A robot's upper arm is a cast trough that needs its other half, to make it a closed tube and hide the cables. The shoulder axis is z = 0 and the elbow axis z = 281; y runs along both, and you lie on the −y side of the seam at y = −70.5.

The trough is about 92 mm wide at the ends and 71 at the waist. At the seam it has M4 clearance holes at x, z = ±27, 79.5 and ±28.5, 228; M4 threads at ±29, 0 and ±29, 281; and 3 mm dowels at ±30, 150, standing 3 mm proud. A cable bundle runs along y = −77.5.

At each end a removable cap sits on a plane that crosses the joint axis at y = −88.2 and leans 20° toward the arm's tip. It clips behind a 2.5 mm lip in a 38 mm square opening, corner radius 8, centred 5.6 mm from the axis toward the tip, measured along that plane, and has a 4 mm locating peg at x = −9, 25 mm from the opening's middle and away from the tip.

Twist along the arm: 107 N m. 200 a year.

To share the twist, this half has to be metal and firmly joined, so it is an A356 sand casting with a 3.3 mm wall and a milled seam.

The joints feed their load in at the ends. There, two M4 × 20 screws at each axis pull the shell down right beside the joint, with their heads hidden under the caps. Four more M4 screws come from the trough's side into 10 mm threads, so the visible face stays plain. One dowel has a round hole and the other a slot, which lets the halves go together despite small errors in spacing.

Each end is cut to the 20° seat, with a 3.5 mm floor. The square opening is widened by 1.5 mm behind its 2.5 mm lip, so clips have an edge to catch. A 4.4 mm hole takes the peg. A notch 10 mm wide and 0.6 mm deep at the tip lets a fingernail or thin blade lift the cap. It is no deeper because the seat slopes down toward the seam: at the shoulder's tip a 1.2 mm notch would leave only 0.24 mm of metal above the seam, an edge that a blade would bend. This one leaves 0.9 mm there.

CAD program (FreeCAD, mm):

```python
"""Arm outer shell."""

import math
import FreeCAD as App
import Part
from FreeCAD import Vector

UPPER_ARM = 281
WALL = 3.5
SLIP = 0.04
PITCHES = {2: 0.4, 2.5: 0.45, 3: 0.5, 4: 0.7, 6: 1, 20: 1.5}
CLEAR = {2: 2.4, 2.5: 2.9, 3: 3.4, 4: 4.5, 6: 6.6}
CAP_HEAD = {2: 3.8, 2.5: 4.5, 3: 5.5, 4: 7}
DOWEL_D = 3
DOWEL_L = 6
DOWEL_SLOT_W, DOWEL_SLOT_L = DOWEL_D + SLIP, 3.6  # a dowel that only clocks a piece stands in a slot, which points at the other dowel
ARM_ROWS = ((0, 46, 43.5, 2.3, 16), (28, 46, 43.5, 2.3, 16), (84, 40, 44, 2.45, 14), (140, 35.7, 45, 2.5, 14.5),
            (197, 35.5, 45, 2.5, 16), (253, 44.5, 43.5, 2.5, 16), (UPPER_ARM, 44.5, 43.5, 2.5, 16))
ARM_WIDEST, ARM_SEAM, ARM_BELLY_N, ARM_WALL = -57, -70.5, 2.5, 3.3
ARM_SCREWS = [(side * x, z) for x, z in ((27, 79.5), (28.5, 228)) for side in (1, -1)]
ARM_SCREW = (4, 14)
ARM_THREAD = 10
ARM_DOWELS = [(30, 150), (-30, 150)]
ARM_TIES = [(side * 29, z) for z in (0, UPPER_ARM) for side in (1, -1)]  # screws under the caps, so that both shells carry the joints' moment
ARM_TIE = (4, 20)
ARM_TIE_SEAT = -82.5
RING_Y = -89.3
RING_T_ON_AXIS = 2
SEAT_TILT = 20
WINDOW, WINDOW_R, WINDOW_AT, WINDOW_LIP, WINDOW_REBATE = 38, 8, 6, 2.5, 1.5  # in the floor under each cap
LUG_PLAY = 0.2
PEG_D = 4
PEG_AT = ((9, -25), (-9, -25))
PRY_W, PRY_DEPTH, PRY_AT = 10, 0.6, 35  # a notch under each cap's tip takes a fingernail or thin blade; it is shallow, as the seam is near


def frame(origin, x_dir, z_dir):
    """The placement with this origin, x and z."""
    return App.Placement(origin, App.Rotation(x_dir, z_dir.cross(x_dir), z_dir, "ZXY"))


def shift(x=0, y=0, z=0):
    return App.Placement(Vector(x, y, z), App.Rotation())


def turn_z(angle):
    return App.Placement(Vector(), App.Rotation(Vector(0, 0, 1), angle))


def placed(shape, place):
    return shape.transformed(place.toMatrix())


def block(x0, x1, y0, y1, z0, z1):
    return Part.makeBox(x1 - x0, y1 - y0, z1 - z0, Vector(x0, y0, z0))


def rounded_block(size, r, z0, z1):
    """A square block about the z axis, with rounded upright edges."""
    box = block(-size / 2, size / 2, -size / 2, size / 2, z0, z1)
    return box.makeFillet(r, [e for e in box.Edges if e.BoundBox.ZLength > (z1 - z0) / 2])


def slot_block(length, width, z0, z1):
    """A block with round ends, along x."""
    half, r = (length - width) / 2, width / 2
    a, b = Vector(-half, -r, z0), Vector(half, -r, z0)
    c, d = Vector(half, r, z0), Vector(-half, r, z0)
    outline = Part.Wire([
        Part.LineSegment(a, b).toShape(),
        Part.Arc(b, Vector(half + r, 0, z0), c).toShape(),
        Part.LineSegment(c, d).toShape(),
        Part.Arc(d, Vector(-half - r, 0, z0), a).toShape(),
    ])
    return Part.Face(outline).extrude(Vector(0, 0, z1 - z0))


def polar(r, angle):
    return r * math.cos(math.radians(angle)), r * math.sin(math.radians(angle))


def across(y, side=-1, x=0, z=0):
    """A place whose z points along -y, or along +y, and whose x points down."""
    return frame(Vector(x, y, z), Vector(0, 0, -1), Vector(0, side, 0))


def Bore(d, depth, counterbore=None, above=0.5):
    """A hole down -z, with a counterbore (across, deep) that is open for `above` over the place."""
    hole = Part.makeCylinder(d / 2, depth + above, Vector(0, 0, -depth))
    if counterbore:
        wide, deep = counterbore
        hole = hole.fuse(Part.makeCylinder(wide / 2, deep + above, Vector(0, 0, -deep))).removeSplitter()
    return hole


def BlindHole(d, depth, tapped=True, above=0.5):
    """A tapped or reamed hole; the drill runs on past it and ends in its point."""
    core, floor = drill_for(d, tapped) / 2, -depth - run_on(d, tapped)
    tip = core / math.tan(math.radians(59))
    hole = Part.makeCylinder(d / 2, depth + above, Vector(0, 0, -depth))
    drill = Part.makeCylinder(core, -floor, Vector(0, 0, floor))
    point = Part.makeCone(0, core, tip, Vector(0, 0, floor - tip))
    return hole.multiFuse([drill, point]).removeSplitter()


def DowelSlot(depth=DOWEL_L / 2):
    """A blind slot down -z, along x."""
    return slot_block(DOWEL_SLOT_L, DOWEL_SLOT_W, -depth, 0.5)


def drill_for(d, tapped=True):
    return round(d - PITCHES[d], 2) if tapped else round(d - 0.2, 1)


def run_on(d, tapped=True):
    return 2 * PITCHES[d] if tapped else 0.8


def faired(rows, s):
    """The row at s, from 0 to 1, on the cubic B-spline that the rows control."""
    padded = [[2 * a - b for a, b in zip(*rows[:2])], *rows, [2 * b - a for a, b in zip(*rows[-2:])]]
    k = min(max(int(s * (len(rows) - 1)), 0), len(rows) - 2)
    t = s * (len(rows) - 1) - k
    weights = ((1 - t) ** 3, 3 * t**3 - 6 * t * t + 4, -3 * t**3 + 3 * t * t + 3 * t + 1, t**3)
    return [sum(w * v for w, v in zip(weights, column)) / 6 for column in zip(*padded[k:k + 4])]


def oval(turn, fullness):
    """A point of the unit superellipse: fullness 2 is a circle, 3 is squarer."""
    c, s = math.cos(turn), math.sin(turn)
    r = (abs(c) ** fullness + abs(s) ** fullness) ** (-1 / fullness)
    return c * r, s * r


def half_outline(points):
    """A smooth curve that leaves the middle plane x = 0 square to it, and comes back likewise."""
    curve = Part.BSplineCurve()
    curve.interpolate(Points=points, Parameters=[float(k) for k in range(len(points))],
                      InitialTangent=Vector(1, 0, 0), FinalTangent=Vector(-1, 0, 0))
    return curve.toShape()


def skinned(outlines, ends):
    """The solid inside a loft through half outlines, its mirror image, and the faces that close its ends."""
    side = Part.makeLoft([Part.Wire([edge]) for edge in outlines], False, False, False, 8).Faces[0]
    skin = Part.Shell([side, side.mirror(Vector(0, 0, 0), Vector(1, 0, 0)), *ends])
    skin.sewShape()
    return Part.Solid(skin)


def limb(sections):
    """A body lofted along z, with ends turned about y. Sections: z, half width, y of the widest line, and (height, fullness) toward -y and +y."""
    outlines = []
    for z, half, widest, *sides in sections:
        points = []
        for j in range(17):
            height, fullness = sides[j > 8]
            u, v = oval(j * math.pi / 16, fullness)
            points.append(Vector(v * half, widest - u * height, z))
        outlines.append(half_outline(points))
    ends = [outlines[k].revolve(Vector(0, 0, sections[k][0]), Vector(0, way, 0), 180) for k, way in ((0, 1), (-1, -1))]
    return skinned(outlines, ends)


def arm_body(wall=0):
    rows = [faired(ARM_ROWS, k / 12) for k in range(13)]
    return limb([(z, half - wall, ARM_WIDEST, (high - wall, n), (deep - wall, ARM_BELLY_N)) for z, half, high, n, deep in rows])


ARM_ENDS = ((0, -1), (UPPER_ARM, 1))  # each axis, and the way to its tip


def tapered_post(r, y0, y1, x, z):
    """A boss with 3 degrees of draft, of radius r at its tip y0."""
    height = abs(y1 - y0)
    return Part.makeCone(r, r + height * math.tan(math.radians(3)), height, Vector(x, y0, z), Vector(0, y1 - y0, 0))


def ring_face(end, tilt, beyond):
    z, tip = ARM_ENDS[end]
    along, out = polar(1, tilt)
    return frame(Vector(0, RING_Y, z), Vector(tip, 0, 0), Vector(0, -along, tip * out)) * shift(z=beyond)


def seat_plane(end):
    """What a cap sits on, from the middle of its window; z points outward, y toward the arm's tip."""
    return ring_face(end, SEAT_TILT, -RING_T_ON_AXIS / 2) * shift(y=WINDOW_AT)


def peg_spot(end):
    return seat_plane(end) * shift(*PEG_AT[end])


def outside_of(plane):
    return placed(block(-70, 70, -70, 70, 0, 50), plane)


def outer_shell_room():
    solid = [tapered_post(r, ARM_SEAM + 10, -105, x, z) for r, spots in ((5.5, ARM_SCREWS), (4, ARM_DOWELS), (5, ARM_TIES)) for x, z in spots]
    return arm_body(ARM_WALL).cut(solid + [outside_of(seat_plane(end) * shift(z=-WALL)) for end in (0, 1)])


def shell_slot():
    """The first dowel locates the outer shell, and the second clocks it."""
    x, z = ARM_DOWELS[1]
    return across(ARM_SEAM, 1, x, z) * turn_z(90)


seats = [seat_plane(end) for end in (0, 1)]
shell = arm_body().cut([block(-60, 60, ARM_SEAM, 0, -60, UPPER_ARM + 60), *map(outside_of, seats)])
shell = shell.cut(outer_shell_room())

for grown, level, depth in ((0, 0, WALL), (WINDOW_REBATE, -WINDOW_LIP, WALL - WINDOW_LIP + 0.5)):
    window = rounded_block(WINDOW + 2 * grown, WINDOW_R + grown, level - depth, level)
    shell = shell.cut([placed(window, seat) for seat in seats])

notch = slot_block(20, PRY_W, -PRY_DEPTH, 0)
shell = shell.cut([placed(notch, seat * shift(y=PRY_AT + 10) * turn_z(90)) for seat in seats])

peg_hole = Bore(PEG_D + 2 * LUG_PLAY, WALL + 0.5)
holes = [placed(peg_hole, peg_spot(end)) for end in (0, 1)]
screw_hole = BlindHole(ARM_SCREW[0], ARM_THREAD)
holes += [placed(screw_hole, across(ARM_SEAM, 1, x, z)) for x, z in ARM_SCREWS]
tie_hole = Bore(CLEAR[ARM_TIE[0]], ARM_SEAM - ARM_TIE_SEAT + 0.5, counterbore=(CAP_HEAD[ARM_TIE[0]] + 0.5, 0), above=10)
holes += [placed(tie_hole, across(ARM_TIE_SEAT, -1, x, z)) for x, z in ARM_TIES]
holes.append(placed(BlindHole(DOWEL_D, DOWEL_L / 2 + 0.5, tapped=False), across(ARM_SEAM, 1, *ARM_DOWELS[0])))
holes.append(placed(DowelSlot(DOWEL_L / 2 + 0.5), shell_slot()))
shell = shell.cut(holes)

result = shell.removeSplitter()
Part.show(result)
```
